- Shows the wavelength set on a spectrophotometer, 350 to 1,020 nm, to be read within 3 nm without a table.
- It turns with the wavelength shaft, 0.45 degrees per nm, anticlockwise from above as the wavelength rises.
- Datum: shaft axis, at the top face of the hub that carries the part. The hub is 24 mm across on an 8 mm shaft, with three M3 threads on an 8 mm radius.
- At 550 nm those threads lie at 59, 179 and 299 degrees, and the cursor's line at 0 degrees.
- The user sees radii from 34 to 60 mm, through a window 21 mm wide.
- The clear cursor's underside is 1.4 mm above the datum. A fixed stop ends 2 mm below it.
- Nearest wall: 66 mm from the axis.
- At the final check the scale must shift by up to 30 nm against the hub.
- No load but its own weight; dry. 3,000 a year.

Reading to 3 nm calls for fine ticks that the eye can still part. At 0.45 degrees per nm, ticks every 2 nm on a 56 mm radius stand 56 x 0.0157 = 0.88 mm apart. On a 40 mm radius it would be 0.63 mm. The disc is therefore 124 mm across, which leaves 4 mm to the nearest wall.

Ticks are 4 mm long, 8 at every 10 nm and 12 at every 50, so they can be counted at a glance. All lie between 44 and 56 mm radius, inside the window.

The window shows only some 50 nm at a time and the long ticks are all alike, so ticks alone don't tell the user 500 from 550 nm, and the need to read it without a table would be missed. The figures 350, 400 and so on to 1000 are therefore engraved too, 3 mm high, each in line with its long tick and reading outward. They end at 43 mm radius, 1 mm short of the tick. There they stand at most 43 x 0.393 = 16.9 mm apart, and 16.9 + 3 = 19.9 mm, so the 21 mm window always shows a whole one.

In common lettering of that height, 1000 would be some 9 mm long and start at the window's very edge, at 34 mm radius. The digits are therefore narrow, 1.6 mm wide and 2.2 mm from one to the next, in straight strokes like a display's, and 1000 starts at 36.1 mm. The cursor's line strikes through the figure whose tick is set. A 0 may then look like an 8, but every figure ends in 00 or 50, so none can be taken for another.

The disc is 1 mm aluminium sheet. It leaves 0.4 mm under the cursor, close enough to limit parallax, so it has to be flat. One laser program cuts the outline and engraves the ticks and figures, which keeps the scale true to the holes.

Three curved slots, 3.4 mm wide, take the hub's screws. They allow 14 degrees either way, and 14 / 0.45 = 31 nm covers the final correction.

CAD program (CadQuery, mm):

```python
"""Dial."""

import math

import cadquery as cq

LOW_NM = 350
HIGH_NM = 1020
SET_NM = 550
BORE = 8
HUB_SCREW_R = 8
HUB_SCREW_ANGLES = (60, 180, 300)
DEGREES_PER_NM, END_NM = 0.45, (LOW_NM - 4, HIGH_NM + 4)  # the stops lie just beyond the scale
KNOB_RANGE = [DEGREES_PER_NM * (nm - SET_NM) for nm in END_NM]
FLAT_ANGLE = 180 - sum(KNOB_RANGE) / 2  # the stop stands on the +x side
DIAL_D = 124
DIAL_T = 1
TICK_R, SLOT_ARC = DIAL_D / 2 - 6, 14
TICKS = [(-DEGREES_PER_NM * (nm - SET_NM), 4 + 4 * (nm % 10 == 0) + 4 * (nm % 50 == 0)) for nm in range(LOW_NM, HIGH_NM + 1, 2)]  # angle and length
FIGURES = [(-DEGREES_PER_NM * (nm - SET_NM), str(nm)) for nm in range(LOW_NM, HIGH_NM + 1, 50)]  # angle and text
FIGURE_R, FIGURE_H, DIGIT_W, DIGIT_PITCH = 43, 3, 1.6, 2.2  # the figures end 1 mm short of the long ticks
STROKES = {  # x, y, width and height, from the digit's lower left corner; they stop 0.1 mm short of each other
    "a": (0.4, 2.7, 0.8, 0.3),
    "b": (1.3, 1.55, 0.3, 1.45),
    "c": (1.3, 0, 0.3, 1.45),
    "d": (0.4, 0, 0.8, 0.3),
    "e": (0, 0, 0.3, 1.45),
    "f": (0, 1.55, 0.3, 1.45),
    "g": (0.4, 1.35, 0.8, 0.3),
}
DIGITS = ["abcdef", "bc", "abdeg", "abcdg", "bcfg", "acdfg", "acdefg", "abc", "abcdefg", "abcdfg"]  # the strokes of 0 to 9
ticks = True

dial = cq.Workplane("XY").circle(DIAL_D / 2).circle(BORE / 2 + 0.1).extrude(DIAL_T)

r_in, r_out = HUB_SCREW_R - 3.4 / 2, HUB_SCREW_R + 3.4 / 2
c, s = math.cos(math.radians(SLOT_ARC)), math.sin(math.radians(SLOT_ARC))
slot = (
    cq.Workplane("XY")
    .moveTo(r_in * c, -r_in * s)
    .threePointArc((r_in, 0), (r_in * c, r_in * s))
    .tangentArcPoint((r_out * c, r_out * s), relative=False)
    .threePointArc((r_out, 0), (r_out * c, -r_out * s))
    .tangentArcPoint((r_in * c, -r_in * s), relative=False)
    .close()
    .extrude(DIAL_T)
)
for angle in HUB_SCREW_ANGLES:  # the dial is reset in these slots
    dial = dial.cut(slot.rotate((0, 0, 0), (0, 0, 1), FLAT_ANGLE + angle))

if ticks:
    marks = [
        cq.Solid.makeBox(length, 0.2, 0.3, cq.Vector(TICK_R - length, -0.1, DIAL_T - 0.3)).moved(
            cq.Location(cq.Vector(0, 0, 0), cq.Vector(0, 0, 1), angle)
        )
        for angle, length in TICKS
    ]
    marks += [  # figures, set from their last digit inward
        cq.Solid.makeBox(w, h, 0.3, cq.Vector(FIGURE_R - DIGIT_W - DIGIT_PITCH * place + x, y - FIGURE_H / 2, DIAL_T - 0.3)).moved(
            cq.Location(cq.Vector(0, 0, 0), cq.Vector(0, 0, 1), angle)
        )
        for angle, figure in FIGURES
        for place, digit in enumerate(reversed(figure))
        for x, y, w, h in (STROKES[stroke] for stroke in DIGITS[int(digit)])
    ]
    dial = dial.cut(cq.Compound.makeCompound(marks))

result = dial
```
